Job: split half of a fire monitor's jet sideways and bend it further than the jaw behind it can. The jet is solid water at 40 m/s; half of it carries 800 N. The jaw turns 12° into the stream and we want about 22° in all.

The piece is welded under a flat 2 mm stainless roof. Distances are forward of the jaw's pivot. You have from 35 to 131; the roof ends at 116 and is 70 mm wide from 100 on. The room is 76 mm wide up to 100 and 88 mm beyond. An identical piece faces it on the other jaw, and with both closed there is 25 mm from the roof's plane to the midplane at 125. They must not touch. It gets grit, foam and the occasional stone. 600 a year.

The missing 10° has to come from the piece's own slope. It is a roof-shaped sheet, its ridge toward the water, about 6 mm high at the rear and 21 mm at the front. That rise of 15 mm over 65 mm gives 13°. At the front it leaves about 5 mm to the midplane.

One 54° bend slopes each side back by 27°, so water is thrown outward as well as turned. The sides taper from 42 mm at the front to 9 mm at the rear, and their edges then lie flat on the roof for welding, up to where it ends at 116. The front is 79 mm wide, inside the 88 mm there.

The slope is more than the missing 10° because the water follows the sides, not the ridge. The ridge stands at 12 + 13 = 25° to the jet, and the sides meet it at asin(sin 25° × cos 27°) = 22°. There is room for a length of 86 mm, but the same rise would then give only 9.9°: the ridge would stand at 22° and the sides at asin(sin 22° × cos 27°) = 19.5°, 2.5° short.

Turning 800 N by 22° presses with 800 × sin 22° = 300 N. A hollow ridge in 2 mm 304, held along both edges, is stiff for its weight. It takes one laser cut and one bend.

The model, in CadQuery:

```python
"""Jaw wedge. A roof whose ridge runs along x; it fans the jet out.

x runs to the rear from the front end, which stands 125 mm forward of the jaw's pivot; z points toward the water.
The ridge is drawn level; it gets its slope when the edges are laid on the jaw's roof.
"""

import math

import cadquery as cq

SHEET = 2
BEND_R = 2
WEDGE_LENGTH = 65  # sets the slope: the ridge stands at 25 degrees to the jet, so that the sides meet it at 22
WEDGE_WINGS = (42, 9)
WEDGE_BEND = 54

s = math.sin(math.radians(WEDGE_BEND / 2))
c = math.cos(math.radians(WEDGE_BEND / 2))
outer_r = BEND_R + SHEET

wedge = (
    cq.Workplane("YZ")
    .moveTo(-BEND_R * s, BEND_R * c)
    .threePointArc((0, BEND_R), (BEND_R * s, BEND_R * c))
    .lineTo(outer_r * s, outer_r * c)
    .threePointArc((0, outer_r), (-outer_r * s, outer_r * c))
    .close()
    .extrude(WEDGE_LENGTH)
)
for side in (-1, 1):
    wing = (
        cq.Workplane("XY", origin=(0, 0, BEND_R))
        .polyline([(0, 0), (WEDGE_LENGTH, 0), (WEDGE_LENGTH, side * WEDGE_WINGS[1]), (0, side * WEDGE_WINGS[0])])
        .close()
        .extrude(SHEET)
        .rotate((0, 0, 0), (1, 0, 0), -side * WEDGE_BEND / 2)
    )
    wedge = wedge.union(wing)

result = wedge
```
